- Two per clamp, so 200,000 a year.
- Job: spread a C-clamp jaw's force over the work, and tilt to lie flat on it.
- Datum: the pad's rivet, 5 mm in diameter with a 4.2 mm set end, floating in a 5.3 mm hole through the jaw's tip.
- The jaw's tip is 6.2 mm thick, plus 0.5 mm for a wave washer on one side. Its rounded nose reaches 8 mm forward of the rivet and must push directly on the pad.
- Two lobes on the jaw, 5.6 mm either side of centre, reach 6.1 mm forward. They are to stop the pad at about 23.5° each way.
- Load: 1.5 kN from the nose.
- It must fit inside a channel section 22 mm wide and bear flat on at least 200 mm².
- Works on steel and timber, near welding.

At 200,000 a year, with a wide face and a narrow jaw, a folded stamping is the cheap answer. I use 1.52 mm DC01, which takes tight bends, and case harden it afterwards.

The shoe is 19.05 mm wide and 21.6 mm long. Its flat part, 14.4 mm wide with round ends, has 267 mm², so the mean pressure is 1500 / 267 = 5.6 MPa. The ears start at its long edges, fold back over the shoe and then rise beside the jaw, 6.7 mm apart. That joins a wide face to a narrow fork in one piece. The bends have 0.8 mm inside radius, about half the thickness.

The face lies 9.5 mm from the rivet, which puts the back of the shoe 8 mm from it, right against the nose. The load therefore bypasses ears and rivet. The cost is a thin shoe pushed at its middle: on timber it may dish from an estimated 800 N if left soft, about half the load. Soft DC01 gives way at 14.4 × 1.52² / 4 × 230 MPa = 1900 N·mm. At 1.5 kN each half of the shoe takes 750 N, centred 4.8 mm from the nose, which makes 3600 N·mm. So I call for a case 0.3 mm deep on both faces, of at least 550 HV. Reckoned at only 1000 MPa, the two hard skins alone then carry 14.4 × 0.3 × 1.22 × 1000 = 5300 N·mm.

CAD program (FreeCAD, mm):

```python
"""Pad. The face lies on x = 0. Each ear is folded back over the shoe and then up beside the jaw."""

from math import asin, atan2, cos, degrees, dist, radians, sin
import FreeCAD as App
import Part
from FreeCAD import Vector

X, Y, Z = Vector(1, 0, 0), Vector(0, 1, 0), Vector(0, 0, 1)


def polar(origin, radius, angle):
    return origin[0] + radius * cos(radians(angle)), origin[1] + radius * sin(radians(angle))


def bearing(a, b):
    return degrees(atan2(b[1] - a[1], b[0] - a[0]))


PIVOT = (5, 4.2)
HOLE_PLAY = 0.1
PAD_T, PAD_BEND = 1.52, 0.8         # case hardened once folded: 0.3 deep on both faces, at least 550 HV
PAD_W, PAD_L, PAD_HEIGHT, EAR_W = 19.05, 21.6, 9.5, 11.4
EAR = [(-0.5, 0, EAR_W / 2), (4.9, 0, 1), (-0.5, 0, EAR_W / 2)]     # its pointed end, about the rivet
JAW_T, WASHER_GAP = 6.2, 0.5        # a wave washer between the jaw and the rear ear gives the pad its drag
FORK = JAW_T + WASHER_GAP
PAD_FOLD = PAD_BEND + PAD_T
PAD_HEM, PAD_HEEL = (PAD_FOLD, PAD_W / 2 - PAD_FOLD), (2 * PAD_FOLD + PAD_BEND, FORK / 2 + PAD_FOLD)    # centres of the bends


def outline(u, v, circles):
    """A face along u and v, bounded by arcs of the circles and the tangents between them, from a first circle of no radius."""
    def point(p):
        return u * p[0] + v * p[1]

    edges = []
    start, way = point(circles[0]), 0
    for (ax, ay, ra), (bx, by, rb) in zip(circles, circles[1:] + circles[:1]):
        a, b = (ax, ay), (bx, by)
        last, way = way, bearing(a, b) - degrees(asin((rb - ra) / dist(a, b)))
        if ra:
            # counterclockwise about a positive radius, clockwise about a negative one
            turn = (way - last) % (360 if ra > 0 else -360)
            middle, end = point(polar(a, ra, last + turn / 2 - 90)), point(polar(a, ra, way - 90))
            edges.append(Part.Arc(start, middle, end).toShape())
            start = end
        end = point(polar(b, rb, way - 90))
        edges.append(Part.LineSegment(start, end).toShape())
        start = end
    return Part.Face(Part.Wire(edges))


def ear(length):
    """An ear's side view, from x = 0 to its rivet at that length."""
    return [(0, -EAR_W / 2, 0), *[(length + x, y, r) for x, y, r in EAR], (0, EAR_W / 2, 0)]


end = PAD_HEIGHT + EAR_W
section = [(0, 0, 0), (PAD_T, 0, 0), (*PAD_HEM, -PAD_BEND), (*PAD_HEEL, PAD_FOLD), (end, FORK / 2, 0), (end, FORK / 2 + PAD_T, 0), (*PAD_HEEL, -PAD_BEND), (*PAD_HEM, PAD_FOLD)]

r = PAD_HEM[1]
shoe = [(0, -r, 0), (PAD_L / 2 - r, 0, r), (r - PAD_L / 2, 0, r)]

pad = outline(X, Z, section).translated(Y * (-EAR_W / 2)).extrude(Y * EAR_W)
pad = pad.fuse(pad.mirror(Vector(0, 0, 0), Z))
pad = pad.common(outline(X, Y, ear(PAD_HEIGHT)).translated(Z * -15).extrude(Z * 30))
pad = pad.fuse(outline(Y, Z, shoe).extrude(X * PAD_T))

# The holes for the rivet: the shank's in the front wall, the tenon's in the rear one.
for d, side in zip(PIVOT, (1, -1)):
    pad = pad.cut(Part.makeCylinder((d + HOLE_PLAY) / 2, 10, Vector(PAD_HEIGHT, 0, 0), Z * side))

result = pad.removeSplitter()
Part.show(result)
```
